Job: keep fingers off a live copper busbar at 500 V DC when the box's door is open.

Datum: middle of the busbar's length, at the fuse holders' top face, in the plane of their screw tips; depth runs backwards.

- The busbar is 94 mm long and 1.5 mm thick, and its top is 5 mm above the datum. A flat bar, 7 mm wide, has its front edge 9.5 mm ahead.
- From the bar's rear, pins run back and then turn down; their rear face is 1.5 mm behind the datum.
- A cable sleeve, 9.4 mm across, stands upright with its centre 8.9 mm to the right and 7.45 mm behind.
- It goes on by hand from the end, before busbar and cable are clamped, and must not slide off in service.
- It must not feed a fire, in air up to about 70 °C.
- 4,000 a year.

Since the cover goes on endwise, it can have one section along its whole length. I make it an extruded profile in flame-retardant polycarbonate with 1 mm walls, sawn to 104 mm. That is 5 mm beyond the copper at each end.

The section is a channel over the busbar. Its walls stand 10.75 mm apart on 11 mm of copper, so they spring open by 0.25 mm and grip. A shelf from the front wall passes under the flat bar, and a bead at its tip presses the bar up by another 0.25 mm. The cover can therefore not lift off.

Behind, an eave reaches 2.5 mm past the rear wall, over the terminals. One round notch of 12 mm is milled into it for the cable sleeve. With the sleeve standing in the notch, the cover cannot slide off the copper.

The model, in build123d:

```python
"""Comb cover."""

from build123d import *

STRINGS = 6
POLE = 17.8
COMB_T = 1.5
COMB_PIN = 5
COMB_BAR = 7
COMB_REACH = 11
COMB_TOP = 5
FEED_POLE, FEED_PIN = 3, 10  # the cable joins the busbar at its one wide pin
COMB_PINS = [((n - (STRINGS - 1) / 2) * POLE, FEED_PIN if n == FEED_POLE else COMB_PIN) for n in range(STRINGS)]
COVER_WALL, COVER_LENGTH, COVER_PLAY, COVER_GRIP = 1, 104, 0.3, 0.25
COVER_EAVE, NOTCH_D = 2.5, 12  # the cable sleeve stands in a notch of the eave and stops the cover endwise
NOTCH_AT = (COMB_PINS[FEED_POLE][0], COMB_T + COVER_WALL + NOTCH_D / 2)


def cover_section():
    """A springy channel whose walls and beaded shelf grip the comb."""
    front, back, wall = COMB_T - COMB_REACH + COVER_GRIP / 2, COMB_T - COVER_GRIP / 2, COVER_WALL
    shelf, tip, eave = COMB_TOP - COMB_T - COVER_PLAY, front + COMB_BAR, back + wall + COVER_EAVE  # the shelf
    return [(front - wall, 0), (front, 0), (front, shelf - wall), (tip, shelf - wall), (tip, shelf + COVER_PLAY + COVER_GRIP),
            (tip - wall, shelf + COVER_PLAY + COVER_GRIP), (tip - 2 * wall, shelf), (front, shelf), (front, COMB_TOP), (back, COMB_TOP),
            (back, wall), (back + wall, wall), (back + wall, COMB_TOP), (eave, COMB_TOP), (eave, COMB_TOP + wall), (front - wall, COMB_TOP + wall)]


with BuildPart() as cover:
    with BuildSketch(Plane.YZ):
        Polygon(*cover_section(), align=None)
    extrude(amount=COVER_LENGTH / 2, both=True)
    with Locations(NOTCH_AT):
        Hole(NOTCH_D / 2)

result = cover.part
```
